The pallet truck's steering handle tilts on a cross hinge. This part is the barrel round that hinge, and it must also end the tilt at both ends.

Datum: hinge axis and the truck's centre plane, handle upright.
- Two fixed plates, 8 thick and 32 over the pair, come up from below to a 12 mm pin on the axis. Where they pass your wall they fill the sector from 38 to 68° behind straight down.
- The handle's arm, a channel 76 wide, is joined on top; it has an 80 mm round saddle.
- Bearing caps, 72 in diameter, enter each end 8 deep. Their flanges end 52.5 from the centre plane and are 3 thick.
- A gas spring runs from 15 ahead and 12 below the axis up into the arm. Its 8 mm rod passes your wall; its body, 18 in diameter, starts 48 above the axis. Two leads rise 21 behind the axis.
- A sensor, 8 in diameter, reaches down from the arm to 25 above the axis, 13 to the right of the centre plane, seen from the front, and 8 behind the axis.

Tilt is from upright to 80° forward. A hard pull puts 120 N m on either stop. 200 a year.

The saddle and caps set a tube 80 outside and 72 inside, so it is turned from S235 tube, which also welds to the arm. Between the cap flanges it is 99 long. Two windows are then milled.

The lower window does the stopping. The plates fill 30° and the handle tilts 80°, so a slot 110° wide, centred 13° behind straight down, meets them at exactly both ends. No separate stop is needed. At 120 N m and a radius of 40, the edge takes 3.0 kN. Its outer corner meets the two 8 mm plates first and beds in until some 0.8 mm carries the load.

The slot is 44 long, which leaves 6 mm beside each plate and a full ring of more than 27 mm at each end for the caps.

The upper window is 49 × 44 and set 8.5 rearward of the slot's centre line, so that the leads can rise behind the gas spring. Its length leaves 5 beside the sensor. Corners are rounded 4.5.

The model, in build123d:

```python
"""Knuckle. z runs along the hinge axis, from the truck's centre plane to the right, seen from the front. -Y is the slot's centre line:
with the handle upright it points 13 degrees behind straight down, and +X points to the rear and 13 degrees up."""

import math
from build123d import *

KNUCKLE_D = 80
KNUCKLE_L = 105
TILT = 80
CUT = Mode.SUBTRACT


def outline(points, plane=Plane.XY):
    """A polygon; a third number rounds that corner."""
    if sum(a[0] * b[1] - a[1] * b[0] for a, b in zip(points, [*points[1:], points[0]])) < 0:
        points = points[::-1]
    with BuildSketch(plane) as sketch:
        Polygon(*[p[:2] for p in points], align=None)
        for x, y, r in (p for p in points if len(p) > 2 and p[2]):
            fillet(sketch.vertices().sort_by_distance((x, y, 0))[0], r)
    return sketch.sketch


def block(x0, x1, y0, y1, z0, z1, r=0, mode=Mode.ADD, plane=Plane.XY):
    extrude(outline([(x0, y0, r), (x1, y0, r), (x1, y1, r), (x0, y1, r)], plane.offset(min(z0, z1))), abs(z1 - z0), mode=mode)


def turned(profile, mode=Mode.ADD):
    """Revolves (radius, z) points about z."""
    revolve(outline(profile, Plane.XZ), Axis.Z, mode=mode)


def sleeve(bore, d, z0, z1, lead=0.4):
    r, s = bore / 2, d / 2
    turned([(r + lead, z0), (s - lead, z0), (s, z0 + lead), (s, z1 - lead), (s - lead, z1), (r + lead, z1), (r, z1 - lead), (r, z0 + lead)])


TONGUE_NECK = (38, 68)  # degrees behind the bottom; the ends of the knuckle's slot stop on these two edges
SLOT_AIM = (TONGUE_NECK[1] + TONGUE_NECK[0] - TILT) / 2
SLOT_HALF = KNUCKLE_D / 2 * math.sin(math.radians(TONGUE_NECK[1] - SLOT_AIM))
KNUCKLE_WINDOWS = {"-Y": (-SLOT_HALF, SLOT_HALF, 22), "+Y": (-16, 33, 22)}  # from, to, half length
WINDOW_R = 4.5

with BuildPart() as part:
    sleeve(KNUCKLE_D - 8, KNUCKLE_D, 3 - KNUCKLE_L / 2, KNUCKLE_L / 2 - 3)
    for side, (a, b, half) in KNUCKLE_WINDOWS.items():
        block(a, b, -half, half, 0, 50 if side == "-Y" else -50, WINDOW_R, CUT, Plane.XZ)

result = part.part
```
